Job: hold a belt pulley on the end of an actuator's screw, and guide the belt's rear edge. Datum: the pulley's rear face.
- The pulley is 33.8 mm across with a 10 mm bore. The shaft ends 2 mm inside it and has an M4 thread, 12 mm deep.
- The clamping force must go into the pulley, not the shaft.
- The belt's edge runs 1 mm inside the datum, and its back lies on a 36.8 mm circle.
- The pulley has two 3 mm holes on a 22 mm circle for a pin spanner, which must stay usable during tightening.
- A cover lies 8.3 mm behind the datum; the M4 screw's head is 4 mm high.
- Diameter 44 mm at most, 3,000 rpm, 250 a year.

One turned steel piece does both jobs, which saves a separate rear flange. It is 3 mm thick. With the 4 mm screw head that makes 7 mm, leaving 1.3 mm to the cover.

A 9.95 mm spigot centres it in the pulley's bore. The spigot is only 1 mm long, so another 1 mm stays open to the shaft and the screw always clamps the pulley. An M4 x 12 screw then has 7 mm of thread in the shaft.

The 39 mm rim stands 1.1 mm beyond the belt's back. Outside the pulley's diameter its face slopes away by 0.4 mm, to spare the belt's edge. Two 3.5 mm holes, drilled in a jig, let a pin spanner through to the pulley. Free-cutting steel suits the turning, and the piece is blackened.

CAD program (FreeCAD, mm):

```python
"""Pulley washer. Clamps the screw pulley and is its rear flange; a pin spanner reaches through it

z = 0 is the face under the screw's head, and z points toward the pulley, whose rear face (the datum) is at z = 3.
"""

import FreeCAD as App
import Part
from FreeCAD import Vector

CLEARANCE = {3: 3.4, 4: 4.5, 5: 5.5, 6: 6.6}
FINE_EDGE = 0.3
SLIP = 0.05
SEAT_D = 10
PULLEY_D = 33.8
PULLEY_PIN_CIRCLE = 22
PULLEY_FLANGE_D = 39
FLARE = 0.4
WASHER_T = 3
WASHER_SPIGOT_L = 1
WASHER_PIN_HOLE_D = 3.5
END_SCREW_D = 4
PULLEY_PINS = [(0, side * PULLEY_PIN_CIRCLE / 2) for side in (-1, 1)]


def half_section(*outline):
    """The half section of a round piece, from (diameter, z) corners."""
    points = [Vector(d / 2, 0, z) for d, z in outline]
    return Part.Face(Part.makePolygon(points + points[:1]))


bore, spigot, length = CLEARANCE[END_SCREW_D], SEAT_D - SLIP, WASHER_T + WASHER_SPIGOT_L
washer = half_section((bore, 0), (PULLEY_FLANGE_D, 0), (PULLEY_FLANGE_D, WASHER_T - FLARE), (PULLEY_D, WASHER_T), (spigot, WASHER_T),
                      (spigot, length - FINE_EDGE), (spigot - 2 * FINE_EDGE, length), (bore, length)).revolve(Vector(0, 0, 0), Vector(0, 0, 1), 360)
for x, y in PULLEY_PINS:
    washer = washer.cut(Part.makeCylinder(WASHER_PIN_HOLE_D / 2, WASHER_T, Vector(x, y, 0)))

result = washer
Part.show(result)
```
